The lower half of a folding two-blade propeller's middle: it locks on the motor and carries the blades' pivots. Heights are taken from the motor cap.

- The seat has two hooks, 9.6 mm apart and 6.3 high; its floor lies at 2.8. Their pockets are 36 degrees wide and reach to radius 8.5, with a roof at 5.1 and a lip down to 4.5. The hub must go down 0.6 mm to pass the lips.
- The other hand's seat has a fence at radius 7.7, and must refuse this hub.
- A 3.96 mm shaft rises to 9.8. A spring, 6.2 mm outside, pushes up at 5.0 with 4.7 N.
- Blades pivot 9.5 mm each side of the axis on rivets with 2.0 mm tails. Their roots are 2.2 mm thick, with 0.5 mm for a washer, and a plate closes them in above.
- Each blade pulls with about 165 N at 9,000 rpm; the drive is 0.115 N m.
- Forty thousand a year.

Moulded glass-filled nylon gives a light part with its bearing faces formed in one shot.

The barrel is 9 mm, with 0.3 mm of play a side between the hooks. The lugs reach to 8.2 mm: inside the right pocket, but too far for the other seat's fence. They stand at right angles to the blade arms, so neither hides the other and the mould opens straight up and down.

The arms' underside lies at 7.2 mm, 0.9 above the hooks, which is 0.3 more than the lips need. They are 8.4 mm wide and 1.3 thick. The plate above takes about half of each blade's pull; the other 83 N on the 8.2 mm² beside a rivet hole is 10 MPa.

A block 2.7 mm high in the middle spaces the plate for root and washer, and its sides stop the folding blades. The 4.1 mm bore runs on the shaft over some 4 mm, which keeps the propeller square.

CAD program (build123d, mm):

```python
"""Propeller hub. z = 0 lies 16.5 below the top of the motor cap, from which the brief takes its heights."""

import math
from build123d import *

MOTOR_BEARING = (4, 9, 4)  # 684
BLADE_PIN = 9.5
LUG_Z = (20.3, 21.6)
LUG_W = 3.6
HUB_BARREL = {"CCW": 9, "CW": 11.4}
LUG_R = {"CCW": 8.2, "CW": 7.4}
HUB_D = 9
HUB_W = 8.4
HUB_Z = 23.7
HUB_T = 1.3
HUB_GAP = 2.7
RIVET_TAIL = 2
PROP_SPRING = dict(wire=0.5, outer=6.2, active_coils=3, free_length=9.8)
PROP_SPRING_TOP = 21.5
CUT = Mode.SUBTRACT


def slope(degrees):
    return math.tan(math.radians(degrees))


def peg(d, z0, z1, at=(0, 0), draft=0.0):
    """An upright pin, d across at z0, that narrows toward z1 by its draft."""
    base, tall = Plane((*at, z0), x_dir=(1, 0, 0), z_dir=(0, 0, math.copysign(1, z1 - z0))), abs(z1 - z0)
    return Solid.make_cone(d / 2, d / 2 - tall * slope(draft), tall, base) if draft else Solid.make_cylinder(d / 2, tall, base)


def plan(corners, inset=0.0, z=0.0):
    """A closed outline through corners (x, y, radius), anticlockwise, drawn in by inset."""
    points, arcs = [Vector(x, y, z) for x, y, _ in corners], []
    for k, here in enumerate(points):
        a, b = (here - points[k - 1]).normalized(), (points[(k + 1) % len(points)] - here).normalized()
        left, turn = Vector(-a.Y - b.Y, a.X + b.X).normalized(), math.atan2(a.cross(b).Z, a.dot(b))
        tip, way = here + left * (inset / math.cos(turn / 2)), math.copysign(1, turn)
        r = corners[k][2] and max(corners[k][2] - way * inset, 0.25)
        reach = r * abs(math.tan(turn / 2))
        arcs.append((tip - a * reach, tip + left * (way * r * (1 / math.cos(turn / 2) - 1)), tip + b * reach))
    edges = []
    for arc, following in zip(arcs, arcs[1:] + arcs[:1]):
        if (arc[0] - arc[2]).length > 1e-6:
            edges.append(Edge.make_three_point_arc(*arc))
        edges.append(Edge.make_line(arc[2], following[0]))
    return Wire(edges)


def oblong(x, y, r=0):
    """The corners of a rectangle between limits."""
    (x0, x1), (y0, y1) = sorted(x), sorted(y)
    return [(x0, y0, r), (x1, y0, r), (x1, y1, r), (x0, y1, r)]


def centred(w, h, r=0):
    return oblong((-w / 2, w / 2), (-h / 2, h / 2), r)


def prism(corners, z0, z1, draft=0.0, inset=0.0):
    """The outline at z0, raised to z1 and narrowing by its draft."""
    if not draft:
        return Solid.extrude(Face(plan(corners, inset, z0)), (0, 0, z1 - z0))
    return Solid.make_loft([plan(corners, inset, z0), plan(corners, inset + abs(z1 - z0) * slope(draft), z1)], ruled=True)


def sector(r, z, angles):
    """A piece of a ring between radii, heights and angles."""
    section = Face(Wire.make_polygon([(r[0], 0, z[0]), (r[1], 0, z[0]), (r[1], 0, z[1]), (r[0], 0, z[1])]))
    return Solid.revolve(section, angles[1] - angles[0], Axis.Z).rotate(Axis.Z, angles[0])


LUG_HALF_ANGLE = math.degrees(math.asin(LUG_W / 2 / 6))


def hub_bar(hole):
    with BuildSketch() as bar:
        SlotCenterToCenter(2 * BLADE_PIN, HUB_W)
        with Locations((BLADE_PIN, 0), (-BLADE_PIN, 0)):
            Circle(hole / 2, mode=CUT)
    return bar.sketch


hand = "CCW"

with BuildPart() as hub:
    extrude(hub_bar(RIVET_TAIL + 0.1).moved(Pos(0, 0, HUB_Z)), amount=HUB_T)
    add(peg(HUB_BARREL[hand], LUG_Z[0], HUB_Z + HUB_T))
    add([sector((HUB_D / 2 - 0.5, LUG_R[hand]), LUG_Z, (a - LUG_HALF_ANGLE, a + LUG_HALF_ANGLE)) for a in (90, 270)])
    add(prism(centred(HUB_D, HUB_W - 0.6, 2), HUB_Z + HUB_T, HUB_Z + HUB_T + HUB_GAP))
    add([peg(PROP_SPRING["outer"] + 0.4, LUG_Z[0], PROP_SPRING_TOP), peg(MOTOR_BEARING[0] + 0.1, LUG_Z[0], HUB_Z + HUB_T + HUB_GAP)], mode=CUT)  # the shaft keeps it square

result = hub.part
```
